Please design the seat for the rear hatch of a drone boom. The boom's skin is an oval, 126 × 152 mm and 1 mm thick, in two halves that meet at the crown. With y aft from the nose and z up from the axis, the hatch opening runs from y = 1,130 to 1,393 and takes everything above z = 46, with 22 mm corners.

The hatch is 1.1 mm thick and must lie flush. Six M3 screws hold it at z = 56, three on each side, at y = 1,153, 1,261.5 and 1,370. Frames stand at each end; their faces toward the hatch are at y = 1,121 and 1,415. The skin's joint needs backing from the opening to both.

A speed controller, 40 × 100 mm over its lugs, goes in through here. Suction at 35 m/s is about 22 N. Rain gets in through the hatch's louvres. 120 a year.

A flush hatch of 1.1 mm needs its seat 1.1 mm below the outside, and the glue under the skin fits in the same step. So one curved sheet does both jobs: it reaches 8 mm under the skin all round and goes on inward under the hatch. I sinter it in PA12, because curve, flange and bosses come out in one piece.

The suction is under 4 N a screw, so 1 mm of wall will do. A sheet that thin would be floppy along 263 mm, though. I turn a flange down round the window, to 5 mm below the boom's outside.

The window is about 81 × 247 mm, ample for the controller. Six bosses of 8 mm take brass inserts, as the hatch will be opened often.

At the crown a tongue 15 mm wide runs from each end to 0.1 mm short of the frame and backs the skin's joint.

CAD program (CadQuery, mm):

```python
"""Rear hatch lip."""

import math
import cadquery as cq

HALF_WIDTH, HALF_HEIGHT, FULLNESS = 63, 76, 2.5  # the section is a full oval
SKIN = 1.0
GLUE = 0.1
LINING = SKIN + GLUE  # from the outside to an open lining, which gives to the skin
SEAM_LAP = 15
FRONT_MOTOR, REAR_MOTOR = 303, 1470
REAR_HATCH = (1130, 1393)
HATCH_SILL, HATCH_CORNER, HATCH_SCREW_END, HATCH_SCREW_Z = 46, 22, 23, 56
HATCH_BOND, HATCH_LIP, HATCH_WINDOW_Z, HATCH_FLANGE = 8, 8, 63, 5
THIN_PLY = 3
MOTOR_BAY, TRAY_LENGTH = 104, 294
TRAY_OFFSET = MOTOR_BAY / 2 + THIN_PLY + TRAY_LENGTH / 2  # from a motor to the middle of its tray
FRAME_FRONTS = [FRONT_MOTOR + MOTOR_BAY / 2, FRONT_MOTOR + TRAY_OFFSET + TRAY_LENGTH / 2,
                REAR_MOTOR - TRAY_OFFSET - TRAY_LENGTH / 2 - THIN_PLY, REAR_MOTOR - MOTOR_BAY / 2 - THIN_PLY, REAR_MOTOR + MOTOR_BAY / 2]
INSERT_D = 4
BOSS_D = 8
BOSS_DEPTH = 6


def skin_x(z, inset=0.0):
    """Half width of the boom's parallel part at height z."""
    return (HALF_WIDTH - inset) * max(1 - abs(z / (HALF_HEIGHT - inset)) ** FULLNESS, 0) ** (1 / FULLNESS)


def oval(half_width, half_height, count=32):
    points = []
    for k in range(count):
        turn = math.radians(225 + 360 * k / count)
        c, s = math.cos(turn), math.sin(turn)
        reach = (abs(c) ** FULLNESS + abs(s) ** FULLNESS) ** (-1 / FULLNESS)
        points.append((half_width * c * reach, half_height * s * reach))
    return points


def barrel(start, end, inset=0.0):
    """A length of the boom's parallel part."""
    points = oval(HALF_WIDTH - inset, HALF_HEIGHT - inset)
    return (
        cq.Workplane("XZ", origin=(0, start, 0))
        .spline(points, periodic=True, parameters=list(range(len(points) + 1)), makeWire=True)
        .extrude(start - end)
    )


def hatch_outline(hatch, grow=0.0):
    bottom, top = HATCH_SILL, 2 * HALF_HEIGHT
    return (
        cq.Workplane("YZ", origin=(0, sum(hatch) / 2, (bottom + top) / 2))
        .rect(hatch[1] - hatch[0] + 2 * grow, top - bottom + 2 * grow)
        .extrude(2 * HALF_WIDTH, both=True)
        .edges("|X")
        .fillet(HATCH_CORNER + grow)
    )


def hatch_seats(hatch):
    lean = skin_x(HATCH_SCREW_Z - 0.5) - skin_x(HATCH_SCREW_Z + 0.5)
    return [
        cq.Plane(origin=(s * skin_x(HATCH_SCREW_Z), y, HATCH_SCREW_Z), xDir=(lean, 0, -s), normal=(s, 0, lean))
        for s in (1, -1)
        for y in (hatch[0] + HATCH_SCREW_END, sum(hatch) / 2, hatch[1] - HATCH_SCREW_END)
    ]


span = REAR_HATCH
frames = FRAME_FRONTS[2:4]

start, end = frames[0] + THIN_PLY + GLUE, frames[1] - GLUE


def window(grow=0.0):
    return (
        cq.Workplane("XY", origin=(0, sum(span) / 2, 0))
        .rect(2 * (skin_x(HATCH_WINDOW_Z, LINING) + grow), span[1] - span[0] - 2 * (HATCH_LIP - grow))
        .extrude(2 * HALF_HEIGHT)
        .edges("|Z")
        .fillet(5 + grow)
    )


inside, outside = window(), window(SKIN)
flange = outside.cut(barrel(*span, HATCH_FLANGE))
room = barrel(start - 1, end + 1, LINING + SKIN).cut(flange)

tongue = (
    cq.Workplane("XY")
    .box(SEAM_LAP, end - start, 2 * HALF_HEIGHT - HATCH_SILL, centered=(True, False, False))
    .translate((0, start, HATCH_SILL))
)
part = (
    hatch_outline(span, HATCH_BOND)
    .union(tongue)
    .intersect(barrel(start, end, LINING))
    .cut(room)
    .cut(inside)
)

for seat in hatch_seats(span):
    under = cq.Workplane(seat).workplane(offset=-(LINING + SKIN / 2))
    boss = under.circle(BOSS_D / 2).extrude(-(BOSS_DEPTH - SKIN / 2))
    bore = under.circle(INSERT_D / 2).extrude(3 * BOSS_DEPTH / 2, both=True, combine=False)
    part = part.union(boss).cut(bore)

result = part
```
